This housing on the rear of a robot's base joins the outside cables to those inside. Datum: the middle of its mounting pattern on the base's rear face; x across, to the left as one faces the lid, y up.

- Base: M8 threads at (±188, ±58), 10 mm dowels at (±188, 0).
- Cables enter from the base through an M63 gland at (−45, 0) and an M40 gland at (96, −10).
- A removable front lid carries a 400 V socket, 43 × 142, at (−26, 64), a data socket at (97, 57), and a circuit board, 184 × 110, at (111, −21). The leads behind it are 310 long and fold away when it closes.
- A 22 mm steel gauge post must stand along y at x −165, 127 in front of the base, located to the dowels.

Above y 100 another part fills the first 60 mm in front of the base. The box gets washed down and stepped on. It needs an earth point. 400 a year.

The box needs a deep tub, a raised part for the tall socket and a dividing wall, all tight against water. One A356 sand casting gives these without seams.

The tub is 442 × 188 and 170 deep, which leaves room for the folded leads. Only a turret, 82 wide, rises to y 150 behind the 400 V socket. It is 84 deep, so it stays 86 mm from the base and clears the part there.

A 6 mm wall at x 8 keeps the board apart from the 400 V leads. Side walls are 6 mm, the back 8, and the turret's walls at least 8. The rim stands inward, 14 wide, to take a gasket and M5 lid screws.

Rim and back are milled. One dowel hole is round and the other a slot, so the dowels' spacing can't jam. The gauge post's hole is reamed in a jig, into a boss under the top wall. A bare spot takes the M8 earth stud.

The screw, dowel and earth holes go right through the back, and what sits in them doesn't close them: the slot alone leaves 1 mm open at each end of its dowel. So the box is fitted with neutral-curing silicone, which doesn't corrode the bare metal. A ring of it goes round each of the six screw and dowel holes, between back and base. A bead goes round the earth stud's head, but only once the stud is tight, so that the head still bears on bare metal. Whenever the box comes off, the rings are laid anew.

The model, in build123d:

```python
"""Connector box. The origin lies in the rim's plane, in front of the datum; y is up, and z runs toward the base, whose face is at z = 170."""

import math
from collections import namedtuple
from build123d import *

Bore = namedtuple("Bore", "name floor d high raw fit hidden spots", defaults=(0, False, False, ((0, 0),)))
Pad = namedtuple("Pad", "name floor length width high spots", defaults=(((0, 0),),))
Track = namedtuple("Track", "name floor sizes high around", defaults=(0,))
Holes = namedtuple("Holes", "name face spots d depth kind sink pitch point", defaults=("drill", None, None, 140))
Keyseat = namedtuple("Keyseat", "name floor ends width high")
Groove = namedtuple("Groove", "name floor d high spots")
Cone = namedtuple("Cone", "name face d wider")
WAYS = {"+X": ((0, 1, 0), (1, 0, 0)), "-X": ((0, 1, 0), (-1, 0, 0)), "+Y": ((1, 0, 0), (0, 1, 0)),
        "-Y": ((1, 0, 0), (0, -1, 0)), "+Z": ((1, 0, 0), (0, 0, 1)), "-Z": ((1, 0, 0), (0, 0, -1))}


def side(way, x=0.0, y=0.0, z=0.0):
    """The plane through a point that faces one way."""
    return Plane((x, y, z), *WAYS[way])


def spot(plane, at):
    """The plane, moved to one of its own points."""
    return Plane(plane.from_local_coords(at), plane.x_dir, plane.z_dir)


def polar(radius, angle):
    return radius * math.cos(math.radians(angle)), radius * math.sin(math.radians(angle))


def grid(along, across):
    """The four corners of a rectangular pattern."""
    return [(i * along / 2, j * across / 2) for i, j in ((1, 1), (-1, 1), (-1, -1), (1, -1))]


CENTRE = [(0, 0)]
PITCH = {3: 0.5, 4: 0.7, 5: 0.8, 6: 1, 8: 1.25, 10: 1.5, 12: 1.75, 14: 2, 16: 2, 20: 2.5, 24: 3}
CLEAR = {3: 3.4, 4: 4.5, 5: 5.5, 6: 6.6, 8: 9, 10: 11, 12: 13.5, 16: 17.5, 20: 22}
HSS_POINT = 118
CUTTER_R = 10  # inside corners of milled pads
DRAFT = 1.5
STOCK = 4
LEAD_IN = 0.5
MASTER = {"A1": 20, "A2": -90, "A3": 90, "A4": 0, "A5": 0, "A6": 0}
GAUGE_REACH = 14  # from the gauge's seat down to the gauge post
HOLDER_T = 12


def turned_by(plane, angle):
    return Plane(plane * Rot(0, 0, angle))


def dowel_slot(face, d, depth):
    """A dowel that only clocks a piece sits in a slot, which points to the pilot or dowel that centres it."""
    return Keyseat("dowel slot", turned_by(face.offset(-depth), 90), [(0, -1), (0, 1)], d, depth)


FOOT_BACK = -395
BOX_BOLTS, BOX_DOWELS = [(y, z) for y in (-188, 188) for z in (48, 164)], [(y, 106) for y in (-188, 188)]
BASE_BACK = Plane(Pos(FOOT_BACK, 0, 0) * Rot(0, DRAFT, 0) * Plane((0, 0, 0), (0, -1, 0), (-1, 0, 0)).location)
LUG_Y = -320
LUG_T = 20
A1_GAUGE = (-425, 366)
A1_GAUGE_SEAT = (A1_GAUGE[0], LUG_Y - LUG_T / 2, A1_GAUGE[1] + HOLDER_T)  # the seat of the gauge that meets the post, in the robot's coordinates
BOX_SIZE, BOX_Z, BOX_WALL, BOX_FLOOR, BOX_RIM, PARTITION_X = (442, 188, 170), 106, 6, 8, (14, 16), 8
BOX_PLANE = Plane(BASE_BACK * Pos(0, BOX_Z, BOX_SIZE[2]) * Rot(0, 180, 0))
BOX_BACK = side("+Z", z=BOX_SIZE[2])
TURRET_X, TURRET_TOP, TURRET_DEPTH = (-67, 15), 150, 84  # the raised part that carries the motor socket


def box_outline(wall, radius, end=None):
    """The rim with the turret, or what lies a wall inside it; with an end, only the room up to there."""
    x, y, top, near, far = BOX_SIZE[0] / 2 - wall, BOX_SIZE[1] / 2 - wall, TURRET_TOP - wall, TURRET_X[0] + wall, TURRET_X[1] - wall
    right = [(end, -y), (end, top)] if end else [(x, -y), (x, y), (far, y, 0), (far, top)]
    return [(*corner, radius)[:3] for corner in [(-x, -y), *right, (near, top), (near, y, 0), (-x, y)]]


BOX_MOUTHS = [box_outline(BOX_RIM[0], 5, PARTITION_X - BOX_RIM[0] / 2),
              [(max(x, PARTITION_X + BOX_RIM[0] / 2), y, 5) for x, y in grid(BOX_SIZE[0] - 2 * BOX_RIM[0], BOX_SIZE[1] - 2 * BOX_RIM[0])]]
GLANDS = {"motor gland": (63, 38, (-45, 0)), "resolver gland": (40, 17, (96, -10))}  # thread, bore, place
A1_NOTCH = [round(v, 1) for v in BOX_PLANE.to_local_coords((Rot(0, 0, -MASTER["A1"]) * Pos(A1_GAUGE_SEAT) * Pos(0, 0, -GAUGE_REACH)).position)]
NOTCH_SEAT, POST_END = side("+Y", A1_NOTCH[0], BOX_SIZE[1] / 2 - 1, A1_NOTCH[2]), (16, 18)
EARTH_SEAT = spot(BOX_BACK, (-112, -45))
LID_SCREWS = ([(x, k * (BOX_SIZE[1] - BOX_RIM[0]) / 2) for x in (-180, -90, PARTITION_X, 90, 180) for k in (-1, 1)] + grid(BOX_SIZE[0] - BOX_RIM[0], 90)
              + [(x + k * BOX_RIM[0] / 2, TURRET_TOP - BOX_RIM[0]) for x, k in zip(TURRET_X, (1, -1))])
BOX_PINS = [spot(BOX_BACK, (x, z - BOX_Z)) for x, z in BOX_DOWELS]
# The screw, dowel and earth holes go right through the back; silicone seals them when the box is fitted
BOX_CUTS = [
    *[Pad(name, face, BOX_SIZE[0] + 12, BOX_SIZE[1] + 12, STOCK) for name, face in (("rim", side("-Z")), ("back", BOX_BACK))],
    Pad("turret rim", side("-Z", sum(TURRET_X) / 2, TURRET_TOP - 30), TURRET_X[1] - TURRET_X[0] + 12, 72, STOCK),
    Pad("gate", side("-Z", BOX_SIZE[0] / 2 + 10, 0, 8), 22, 56, 12), Holes("lid screws", side("-Z"), [(x, -y) for x, y in LID_SCREWS], 5, 9, "tap"),
    Holes("screws", BOX_BACK, [(x, z - BOX_Z) for x, z in BOX_BOLTS], CLEAR[8], BOX_FLOOR + 1),
    Holes("dowel", BOX_PINS[0], CENTRE, 10, BOX_FLOOR + 1, "ream"), dowel_slot(BOX_PINS[1], 10, BOX_FLOOR + 1),
    *[Bore(name, BOX_BACK.offset(-BOX_FLOOR - 1), d + 0.5, BOX_FLOOR + 1, spots=[at]) for name, (d, _, at) in GLANDS.items()],
    Holes("earth stud", EARTH_SEAT, CENTRE, CLEAR[8], BOX_FLOOR + 1)]
BOX_JIG = [Holes("notch post", NOTCH_SEAT, CENTRE, POST_END[0], POST_END[1] + 1, "ream", point=HSS_POINT)]


def outline(corners, plane=Plane.XY):
    """A flat face through corners (x, y) or (x, y, radius)."""
    points, runs = [Vector(*c[:2]) for c in corners], []
    for k, (at, corner) in enumerate(zip(points, corners)):
        back, ahead = (points[k - 1] - at).normalized(), (points[(k + 1) % len(points)] - at).normalized()
        radius, half = sum(corner[2:]), math.radians(back.get_angle(ahead)) / 2
        runs.append([at + back * (radius / math.tan(half)), at + (back + ahead).normalized() * (radius / math.sin(half) - radius),
                     at + ahead * (radius / math.tan(half))] if radius else [at])
    edges = []
    for run, following in zip(runs, runs[1:] + runs[:1]):
        edges += [Edge.make_three_point_arc(*run)] if len(run) > 1 else []
        edges.append(Edge.make_line(run[-1], following[0]))
    face = Face(Wire(edges))
    return plane * (face if face.normal_at().Z > 0 else -face)


def oblong(length, width, radius, plane=Plane.XY):
    return outline([(x, y, radius) for x, y in grid(length, width)], plane)


def bow(radii, angle, past, corner=0):
    """A piece of a ring about the origin; its ends lie parallel to the radii at that angle to either side of x, and so far past them."""
    inner, outer = ([polar(r, k * (angle + math.degrees(math.asin(past / r)))) for k in (-1, 0, 1)] for r in radii)
    face = Face(Wire([Edge.make_three_point_arc(*outer), Edge.make_line(outer[2], inner[2]), Edge.make_three_point_arc(*inner[::-1]), Edge.make_line(inner[0], outer[0])]))
    return face.fillet_2d(corner, face.vertices()) if corner else face


def revolved(profile, plane=Plane.XY):
    """A profile of (radius, height) corners, turned about the plane's normal."""
    return plane * Solid.revolve(outline(profile, Plane.XZ), 360, Axis.Z)


def rod(d, length, plane=Plane.XY):
    return Solid.make_cylinder(d / 2, length, plane)


def taper(height):
    return abs(height) * math.tan(math.radians(DRAFT))


def boss(radius, height, plane, edge=4):
    """A drafted round boss that stands on the parting; radius at its top."""
    return revolved([(0, 0), (radius + taper(height), 0), (radius, height, edge), (0, height)], plane)


def drafted(face, heights, edge=0):
    """A face on the parting, drawn with draft to each of the heights along its normal."""
    with BuildPart() as part:
        for height in heights:
            extrude(face if height > 0 else -face, abs(height), taper=DRAFT)
        if edge:
            ends = [f for f in part.faces().filter_by(Plane(face)) if abs(Plane(face).to_local_coords(f.center()).Z) > 1]
            fillet([e for f in ends for e in f.edges()], edge)
    return part.part


def drill_depth(holes):
    """The full diameter's depth: taps and the mill's reamers need room beneath them."""
    pitch = holes.pitch or PITCH.get(holes.d, 0)
    return holes.depth + {"drill": 0, "tap": 2 * pitch, "ream": 0 if holes.point == HSS_POINT else 1}[holes.kind]


def drill_size(holes):
    pitch = holes.pitch or PITCH.get(holes.d, 0)
    return round(holes.d - {"drill": 0, "tap": pitch, "ream": 0.2}[holes.kind], 2)


def swept(cut):
    """The solids that one machined feature takes away."""
    if isinstance(cut, Bore):
        r, lead = cut.d / 2, LEAD_IN * (cut.fit and not cut.hidden)
        mouth = [(r, cut.high - lead), (r + lead, cut.high)] if lead else []
        shape = revolved([(0, 0), (r, 0), *mouth, (r + lead, cut.high + 0.5), (0, cut.high + 0.5)])
        return [spot(cut.floor, at) * shape for at in cut.spots]
    if isinstance(cut, Cone):
        deep = cut.wider / math.tan(math.radians(30))
        return [revolved([(0, -deep), ((cut.d - cut.wider) / 2, -deep), ((cut.d + cut.wider) / 2, 0), (0, 0)], cut.face)]
    if isinstance(cut, Groove):
        return [rod(cut.d, cut.high, spot(cut.floor, at)) for at in cut.spots]
    if isinstance(cut, Keyseat):
        (u, v), (_, w) = cut.ends
        face = oblong(cut.width, abs(w - v) + cut.width, cut.width / 2 - 0.01, spot(cut.floor, (u, (v + w) / 2)))
        return [Solid.extrude(face, cut.floor.z_dir * (cut.high + 0.5))]
    if isinstance(cut, Pad):
        return [Solid.extrude(oblong(cut.length, cut.width, CUTTER_R, spot(cut.floor, at)), cut.floor.z_dir * (cut.high + 0.5)) for at in cut.spots]
    if isinstance(cut, Track):
        return [cut.floor * Solid.extrude(bow(*cut.sizes, CUTTER_R), (0, 0, cut.high + 0.5))]
    r, deep = drill_size(cut) / 2, drill_depth(cut)
    profile = [(0, -deep - r / math.tan(math.radians(cut.point / 2))), (r, -deep)]
    if cut.kind != "drill":
        profile += [(r, -cut.depth)] * (deep > cut.depth) + [(cut.d / 2, -cut.depth)]
    if cut.sink:
        profile += [(cut.d / 2, -cut.sink[1]), (cut.sink[0] / 2, -cut.sink[1])]
    shape = revolved(profile + [(profile[-1][0], 1), (0, 1)])
    return [spot(cut.face, at) * shape for at in cut.spots]


def machine(cuts):
    """Takes the machined features off the part that is being built."""
    if cuts:
        add([solid for cut in cuts for solid in swept(cut)], mode=Mode.SUBTRACT, clean=False)


def box_casting():
    """A tub with two rooms, a turret for the motor socket, a rim that stands inward, and a boss for the notch post."""
    (length, width, deep), parting = BOX_SIZE, side("+Z", z=-STOCK)
    turret = lambda wall, radius: oblong(TURRET_X[1] - TURRET_X[0] - 2 * wall, TURRET_TOP - 2 * wall, radius, spot(parting, (sum(TURRET_X) / 2, TURRET_TOP / 2)))
    with BuildPart() as outside:
        add([drafted(oblong(length, width, 14, parting), (deep + 2 * STOCK,), 6), drafted(turret(0, 14), (TURRET_DEPTH + STOCK,), 10)])
    with BuildPart() as rooms:
        add(drafted(oblong(length - 2 * BOX_WALL, width - 2 * BOX_WALL, 12, parting), (deep + STOCK - BOX_FLOOR,), 4))
        add(drafted(turret(BOX_FLOOR, 9), (TURRET_DEPTH + STOCK - BOX_FLOOR,), 4))
        split(bisect_by=side("+Z", z=BOX_RIM[1]))
        extrude(oblong(BOX_WALL, 2 * TURRET_TOP, 0, side("+Z", PARTITION_X)), deep, mode=Mode.SUBTRACT)
        add(boss(14, 28, Plane(NOTCH_SEAT * Rot(180, 0, 0))), mode=Mode.SUBTRACT)
        for mouth in BOX_MOUTHS:
            add(drafted(outline(mouth, parting), (BOX_RIM[1] + 2 * STOCK, -60)))
    return outside.part, rooms.part


outside, rooms = box_casting()
with BuildPart() as part:
    add(outside)
    add(rooms, mode=Mode.SUBTRACT)
    machine(BOX_CUTS + BOX_JIG)

result = part.part
```
